A telescopic powder lance needs an end fitting on its middle tube that lets the inner tube slide and be locked by hand. The middle tube is 18 mm outside and 16 mm inside, and its front end is the datum. The inner tube is 14 mm. A slit nylon collet grips it from 12 to 22 mm ahead; its outside widens forward at 7° per side, starting from 16.2 mm. A nut with an M21 × 1 thread, starting 8 mm ahead, presses the collet home.

With nut and collet off, the inner tube must draw out forwards for cleaning, with its 15.8 mm rings on. When the lance is closed, the next lock behind reaches to 24 mm behind the datum. A locked stage may be loaded with 800 N. Powder and grit get everywhere. Yearly need: 100.

The fitting is a socket at the back and a threaded nose with a cone in it at the front. All of it lies on one axis, so it is turned from 6061-T6 bar and anodised.

The socket is bonded over the last 20 mm of the tube, which keeps it 4 mm clear of the lock behind. 800 N on 1,131 mm² of glue is only 0.7 MPa. With 22 mm outside, the wall is about 2 mm.

Inside, the bore is 16.2 mm, so the 15.8 mm rings pass. From 12 mm ahead it opens at 7° to match the collet and squeeze it onto the inner tube.

The M21 thread runs from 8 to 20 mm, with a relief behind it so that the nut isn't stopped by a half-cut turn. At the mouth, cone and thread leave about 0.8 mm of wall. The nut surrounds that place whenever the lock is tight.

CAD program (FreeCAD, mm):

```python
"""Middle guide."""

import math
import FreeCAD as App
import Part
from FreeCAD import Vector


def tan(degrees):
    return math.tan(math.radians(degrees))


BOND = 0.1  # a bonded or clamped socket is this much over its tube
LEAD = 0.5  # lead-in chamfer
STAGE_D = (22, 18, 14)
STAGE_WALL = 1
GUIDE_IN = 20
GUIDE_OUT = 20
GUIDE_WALL = 2
SLIDE_PLAY = 0.2
LOCK_RELIEF = 6
LOCK_THREAD = (8, GUIDE_OUT)
LOCK_PITCH = 1
LOCK_CONE = 7
COLLET_FROM = 12


def spin(profile):
    """Revolves a half section of (radius, place along the axis)."""
    points = [Vector(r, 0, z) for r, z in profile]
    face = Part.Face(Part.makePolygon(points + points[:1]))
    return face.revolve(Vector(0, 0, 0), Vector(0, 0, 1), 360)


def end_fitting(d, bore, length, nose=2):
    """The half section of a fitting that is bonded over a tube of d, which ends at z = 0."""
    r, socket = d / 2 + GUIDE_WALL, (d + BOND) / 2
    return [(bore / 2, 0), (socket, 0), (socket, LEAD - GUIDE_IN), (socket + LEAD, -GUIDE_IN), (r - LEAD, -GUIDE_IN), (r, LEAD - GUIDE_IN), (r, length - nose), (r - 1, length), (bore / 2, length)]


def stage_bore(k):
    return STAGE_D[k] - 2 * STAGE_WALL


def lock_thread(k):
    return STAGE_D[k] + 3, LOCK_PITCH


def lock_cone(k, z):
    return (stage_bore(k) + SLIDE_PLAY) / 2 + (z - COLLET_FROM) * tan(LOCK_CONE), z


def guide_section(k):
    """A socket, and a threaded nose with the collet's cone in it. With the nut off, the next stage draws out through it for cleaning."""
    plain, r = end_fitting(STAGE_D[k], stage_bore(k) + SLIDE_PLAY, GUIDE_OUT), lock_thread(k)[0] / 2
    return plain[:6] + [(plain[5][0], LOCK_RELIEF), (r - 0.8, LOCK_RELIEF), (r - 0.8, LOCK_THREAD[0]), (r, LOCK_THREAD[0]), (r, GUIDE_OUT - LEAD), (r - LEAD, GUIDE_OUT),
                        lock_cone(k, GUIDE_OUT), lock_cone(k, COLLET_FROM)]


k = 1

guide = spin(guide_section(k))

result = guide
Part.show(result)
```
